- 20,000 a year of the middle housing of a servo motor. It holds the stator, carries its heat away and spaces two end brackets 89 mm apart.
- Datum: front end and axis; angles anticlockwise seen from behind, 90° is up.
- Stator: 74.07 mm across, 57 long, front end at 18.5. It must resist 7.1 N m, also with the frame at 90 °C. A 2 mm dowel enters its rim from the rear at radius 37.2, 255°, and lies from 70.5 to 82.5.
- Front bracket spigot: 72.95 × 5.8, with an O-ring. Rear bracket spigot: 73.95 × 4, its seam closed with flange sealant.
- Four M4 tie bolts run the full length at radius 40.6, from 30°.
- Four M6 mounting screws with 10 mm heads stand in front at radius 45, on the diagonals, and need access from behind.
- A power plug enters from the top through a 12 mm opening centred at 87.5, which the rear bracket completes. An O-ring lies round it, on a flat 39.5 from the axis, level within 0.05.
- Room: 80 mm square. IP55.

The outline and the bolt holes run straight through, so an extrusion gives both at once, with no draft to bore away. 6063-T6 extrudes thin walls and conducts heat well.

The section is a 79 mm square with its corners hollowed at R9 for the M6 heads. That leaves 2.1 mm of wall in the hollows and 1.35 mm between tie bolts and bore, which the lead-in cuts to 1.0 at the rear end, the thinnest place.

The bore is 73 mm in front and 74 from 18.5 on. The 0.5 mm step stops the stator. Heated by 130 K, the bore opens 0.22 mm, so the stator drops in and is gripped by 0.07 on cooling. At 90 °C only about 0.01 remains, so epoxy and the dowel carry the torque. The dowel's hole is drilled before boring, which leaves part of it as a bed.

The plug's opening is a 12 mm slot, open to the rear end. The top is milled to height from the bore, for the O-ring.

The part in build123d (millimetres):

```python
"""Frame, from its front end at z = 0 to the rear; +y is up.

A size that ends in _AT is counted from the motor's mounting face, 15 in front of the frame.
"""

import math
from build123d import *

BODY, RELIEF, RELIEF_R, EDGE_R = 79, 25, 9, 2
FRAME_AT = 15
REAR_AT = 104
FRAME_L = REAR_AT - FRAME_AT
LOBE_R = 40.25
TIE_R = 40.6
TIE_ANGLE = 30
SPIGOT_D = 73
CLEAR = {2: 2.4, 2.5: 2.9, 3: 3.4, 4: 4.5}
DOWEL_FREE = 2.05
STATOR_D = 74
STACK_AT = 33.5
STATOR_KEY_R = 37.2
STATOR_KEY_ANGLE = 255
STATOR_KEY_AT = 85.5
TOP = BODY / 2
GLAND_AT = 102.5
WINDOW_D = 12
WINDOW_DEPTH = 6


def polar(radius, angle):
    return radius * math.cos(math.radians(angle)), radius * math.sin(math.radians(angle))


def lobes(angle, radius=LOBE_R):
    return [polar(radius, angle + 90 * k) for k in range(4)]


def half(*points):
    """The half section of a round piece, from (diameter, z) corners."""
    with BuildSketch(Plane.XZ) as section:
        Polygon(*[(d / 2, z) for d, z in points], align=None)
    return section.sketch


def body_outline(grow=0.0):
    with BuildSketch() as outline:
        side, arm = BODY + 2 * grow, 2 * (RELIEF + grow)
        Rectangle(side, arm)
        Rectangle(arm, side)
        corners = outline.vertices().sort_by_distance((0, 0, 0))
        fillet(corners[:4], RELIEF_R - grow)
        fillet([v for v in outline.vertices() if max(abs(v.X), abs(v.Y)) > TOP - 1], EDGE_R + grow)
    return outline.sketch


FRAME_BORE = [(SPIGOT_D + 0.7, 0), (SPIGOT_D, 1), (SPIGOT_D, STACK_AT - FRAME_AT), (STATOR_D, STACK_AT - FRAME_AT), (STATOR_D, FRAME_L - 1), (STATOR_D + 0.7, FRAME_L)]
STATOR_KEY = polar(STATOR_KEY_R, STATOR_KEY_ANGLE)

with BuildPart() as frame:
    with BuildSketch():
        add(body_outline())
        with Locations(*lobes(TIE_ANGLE, TIE_R)):
            Circle(CLEAR[4] / 2, mode=Mode.SUBTRACT)
    extrude(amount=FRAME_L)
    with Locations((*STATOR_KEY, FRAME_L)):  # boring leaves half of it, as the bed of the stator's key
        Hole(DOWEL_FREE / 2, REAR_AT - STATOR_KEY_AT)
    revolve(half((0, 0), *FRAME_BORE, (0, FRAME_L)), Axis.Z, mode=Mode.SUBTRACT)
    with BuildSketch(Plane.XZ.offset(-TOP)):  # the window for the power plug is open to the seam
        with Locations((0, GLAND_AT - FRAME_AT + WINDOW_D / 2)):
            SlotCenterToCenter(WINDOW_D, WINDOW_D, rotation=90)
    extrude(amount=WINDOW_DEPTH, mode=Mode.SUBTRACT)

result = frame.part
```
